1,200 of these are needed a year, six for each robot arm. They hold the thick cable loom where it passes from one moving link to the next.

- The loom is wrapped in a split rubber sleeve, 72 mm outside. The sleeve's end flanges leave 46 mm between them.
- The part covers half of the sleeve. The other half lies either in a cast channel or in a second part of this kind, and both meet at the plane through the loom's centre.
- Two M6 screws, 92 mm apart, one on each side of the loom, pull the halves together.
- The loom bends and tugs with every move and must not slip or chafe.
- Dust, and a fitter who opens it whenever the loom is renewed.

One shape has to serve in pairs and singly, so the half is symmetrical, with its joint exactly on the loom's centre plane.

It is a block of 6061-T6, 110 x 46 x 42 mm, sawn from bar. A groove of 36 mm radius, 34 mm deep, is milled across it, and two 6.6 mm holes are drilled. The 46 mm width fills the space between the sleeve's flanges, so the sleeve cannot creep lengthwise; the loom inside it is held only by the squeeze of the rubber. The height leaves 8 mm of metal over the crown of the groove.

The screws stand 46 mm from the middle. That leaves 6.8 mm between hole and groove and 5.7 mm to the outside, enough for M6 in a part that only squeezes rubber.

The groove has the sleeve's radius, but its centre lies 2 mm outside the joint face. With a groove 36 mm deep, half of the sleeve's 72 mm, the halves meet before they press on the rubber, and the loom can slip. At 34 mm the closed halves press the sleeve by 2 mm in a channel and by 4 mm in a pair.

At 1,200 a year a casting would be possible, but it would need its own tool and still have to be drilled. Aluminium keeps the weight on the arm down, and powder coating protects it.

CAD program (CadQuery, mm):

```python
"""Loom clamp. A half shell; the loom runs along x through the origin."""

import cadquery as cq

CLEAR = {3: 3.4, 4: 4.5, 5: 5.5, 6: 6.6, 8: 9, 10: 11, 12: 13.5, 16: 17.5, 20: 24}

CLAMP = (110, 46, 42)
CLAMP_SPAN = 46
LINER_D = 72
SQUEEZE = 2  # the groove's centre lies this far outside the joint face, so that the closed half presses the sleeve

groove = (
    cq.Workplane("YZ")
    .center(0, -SQUEEZE)
    .circle(LINER_D / 2)
    .extrude(CLAMP[1], both=True)
)

clamp = (
    cq.Workplane("XY")
    .box(CLAMP[1], CLAMP[0], CLAMP[2], centered=(True, True, False))
    .cut(groove)
    .faces(">Z")
    .workplane(origin=(0, 0, CLAMP[2]))
    .pushPoints([(0, -CLAMP_SPAN), (0, CLAMP_SPAN)])
    .hole(CLEAR[6])
)

result = clamp
```
